Inside a toy drone's battery, the soft pouch cell needs a cushion at each end so that it can't knock against the case in a crash.

- Cell end: 30 mm wide, 9 mm high.
- Gap between cell and case: 1.1 mm at each end.
- At one end, leads leave the cell 1.8 mm above its underside: two of 1.6 mm at ±2 mm from the middle, and one of 0.6 mm at 5 mm.
- At that end the wall beyond is open over the middle 13 mm.
- The pad must stay in place while the cell is put in.
- 400,000 a year, with one part for both ends if possible.

Self-adhesive foam strip, cut on a steel-rule die, stays on the cell during assembly and needs no other fixing.

The strip is 1.5 mm thick. In the 1.1 mm gap it is squeezed by 27%, enough to hold the cell firmly and still give in a knock. At 28 x 8 mm it covers most of the end face, so the push on the pouch is spread and not at one spot.

A notch 13 mm wide and 3 mm deep in the lower edge lets the leads through. It is as wide as the opening in the wall. The other end doesn't need the notch, but it does no harm there, and one die then makes both pads. Rounded corners keep the foam from tearing as it is peeled and placed.

The part in CadQuery (millimetres):

```python
"""Cell pad."""

import cadquery as cq

CELL_PAD = (28, 8, 1.5)
BULKHEAD_GAP = 13
CELL_PAD_NOTCH = 3  # lets the cell's leads through


def make_cell_pad():
    notch = cq.Workplane("XY").box(BULKHEAD_GAP, CELL_PAD_NOTCH, CELL_PAD[2], centered=(True, False, False))
    return (
        cq.Workplane("XY")
        .box(*CELL_PAD, centered=(True, False, False))
        .edges("|Z")
        .fillet(1)
        .cut(notch)
        .edges("|Z")
        .edges(
            cq.selectors.BoxSelector(
                (-BULKHEAD_GAP / 2 - 1, -1, -1),
                (BULKHEAD_GAP / 2 + 1, CELL_PAD_NOTCH + 1, CELL_PAD[2] + 1),
            )
        )
        .fillet(0.5)
    )


result = make_cell_pad()
```
